A sprung keeper clamps cord ends in a rotary holder, and swings up to 3° on this pivot each time cord is drawn under it. The keeper is 6.08 mm thick with a 6 mm hole; a 1.6 mm nylon washer lies between it and the face of an aluminium housing, which has an M5 thread 12 mm deep, and the keeper must stay free to swing without wandering more than 0.3 mm along the pivot. Allow for the whole force of the keeper's spring at the pivot, 28.7 N/mm × 8.9 mm = 255 N at full swing (6.5 mm as fitted and 2.4 mm more at 3°), in wet sap and grit; the yearly number is 300, and the keeper must come off with hand tools.

A plain screw would clamp the keeper when tightened. This one has a shoulder that seats on the housing, so it can be tightened fully while the keeper stays free. The shoulder is 7.88 mm long for 7.68 mm of keeper and washer, which leaves 0.2 mm of play, and 5.95 mm across in the 6 mm hole.

The weakest section is the 3.7 mm undercut where the thread meets the shoulder; without the undercut the thread's run-out would keep the shoulder off its seat. With the load at the keeper's middle, 6.74 mm from the undercut's far end, the bending stress there is 255 × 6.74 / 4.97 = 346 MPa, which cold-drawn free-cutting steel bears.

The thread is 10 mm long, so over 7 mm of it grips in the aluminium and it stops short of the hole's end. Turning from 7.94 mm hexagon bar gives a head for an 8 mm spanner with no milling, wide enough to overlap the keeper's hole by 1 mm at the flats. It is zinc plated against the wet.

The part in FreeCAD (millimetres):

```python
"""Keeper screw."""

from math import cos, radians, sin, sqrt

import FreeCAD as App
import Part
from FreeCAD import Vector

T1_5 = 1.52
T3 = 3.04
T8 = 7.94
END_PLAY = 0.1
RELIEF_DEPTH, RELIEF_W = 0.65, 2  # at the end of a thread: depth as DIN 76, width
WASHER_T = 1.6
KEEPER_PITCH = T1_5 + T3
KEEPER_T = KEEPER_PITCH + T1_5
THREAD_D, THREAD_START = 5, -10
SEAT_D = 5.95
HEAD_START = KEEPER_T + WASHER_T + 2 * END_PLAY
HEAD_H = 3 - END_PLAY


def hexagon(flats, z):
    radius = flats / sqrt(3)
    corners = [Vector(radius * cos(radians(60 * k)), radius * sin(radians(60 * k)), z) for k in range(6)]
    return Part.Face(Part.makePolygon(corners + corners[:1]))


def turned(profile):
    """Revolves (radius, z) corners about Z."""
    corners = [Vector(r, 0, z) for r, z in profile]
    face = Part.Face(Part.makePolygon(corners + corners[:1]))
    return face.revolve(Vector(0, 0, 0), Vector(0, 0, 1), 360)


thread_r = THREAD_D / 2
root_r = thread_r - RELIEF_DEPTH

shaft = turned([
    (0, THREAD_START),
    (root_r, THREAD_START),
    (thread_r, THREAD_START + RELIEF_DEPTH),
    (thread_r, -RELIEF_W),
    (root_r, -RELIEF_W),
    (root_r, 0),
    (SEAT_D / 2, 0),
    (SEAT_D / 2, HEAD_START),
    (0, HEAD_START),
])
head = hexagon(T8, HEAD_START).extrude(Vector(0, 0, HEAD_H))

result = shaft.fuse(head).removeSplitter()
Part.show(result)
```
